Please design the spring that lifts a palm lever on a power tool's grip, so that the tool locks itself when let go.

Datum is the lever's pivot, seen from the right, with x forward and y up. The lever has a round arbor on the pivot, up to 7.6 mm in diameter. Between the lever's side and a housing rib there is 9.7 mm along the arbor. The spring bears on two posts: one on the housing, 5 mm in diameter at (8.3, -14), and one on the lever, 3 mm in diameter at (-16.6, 1.7), which it must push up.

The palm presses 75 mm behind the pivot and turns the lever by 5.5°. It should feel 5 to 15 N over the whole swing. The space is closed but can get damp. Quantity: 50,000 a year.

A force of 5 to 15 N at 75 mm means 375 to 1,125 Nmm about the pivot, over only 5.5°. A torsion spring on the arbor gives this almost evenly if it is well wound up beforehand.

I use 1.6 mm spring steel wire, blackened against damp, with 4.3 turns at 10 mm mean diameter. The coil is 8.4 mm inside, which clears the 7.6 mm arbor. At 1.7 mm pitch it is 8.9 mm long, within the 9.7 mm.

Two straight 17 mm legs reach past the posts. One points down to the housing's post, the other back under the lever's. The model shows the spring as fitted, with 70° between the legs. It must be made with 130° between them, which is 4.14 turns at 10.4 mm mean diameter. Made as drawn, it would give no force at rest and only 0.6 N at the palm fully pressed.

The rate is about 7.9 Nmm per degree, legs included. Fitted 60° tighter than free, the spring gives 7.9 × 60 = 470 Nmm, or 6.3 N at the palm. Fully pressed it gives 6.9 N. The wire then sees about 1,290 MPa, which calls for hard spring wire.

The model, in CadQuery:

```python
"""Lock-out spring, drawn as fitted; free, its legs stand 60° further apart."""

import math

import cadquery as cq

COIL_R = 5
COIL_WIRE = 1.6
COIL_PITCH = 1.7
COIL_ANGLE = 1550
COIL_LEG = 17


def turned(point, angle):
    a = math.radians(angle)
    x, y = point
    return (x * math.cos(a) - y * math.sin(a), x * math.sin(a) + y * math.cos(a))


def coil_leg(start, reach):
    """A point along the first or last leg of the lock-out spring, from the pivot."""
    return (COIL_R, -reach) if start else turned((COIL_R, reach), COIL_ANGLE)


height = COIL_PITCH * COIL_ANGLE / 360
coil = (
    cq.Wire.makeHelix(COIL_PITCH, height, COIL_R, lefthand=True)
    .rotate(cq.Vector(0, 0, 0), cq.Vector(1, 0, 0), 180)
    .Edges()[0]
)
first_end = cq.Vector(*coil_leg(True, COIL_LEG), 0)
last_end = cq.Vector(*coil_leg(False, COIL_LEG), -height)
path = cq.Wire.assembleEdges(
    [
        cq.Edge.makeLine(first_end, coil.startPoint()),
        coil,
        cq.Edge.makeLine(coil.endPoint(), last_end),
    ]
)

result = (
    cq.Workplane(cq.Plane(origin=first_end, xDir=(1, 0, 0), normal=(0, 1, 0)))
    .circle(COIL_WIRE / 2)
    .sweep(path, transition="transformed")
)
```
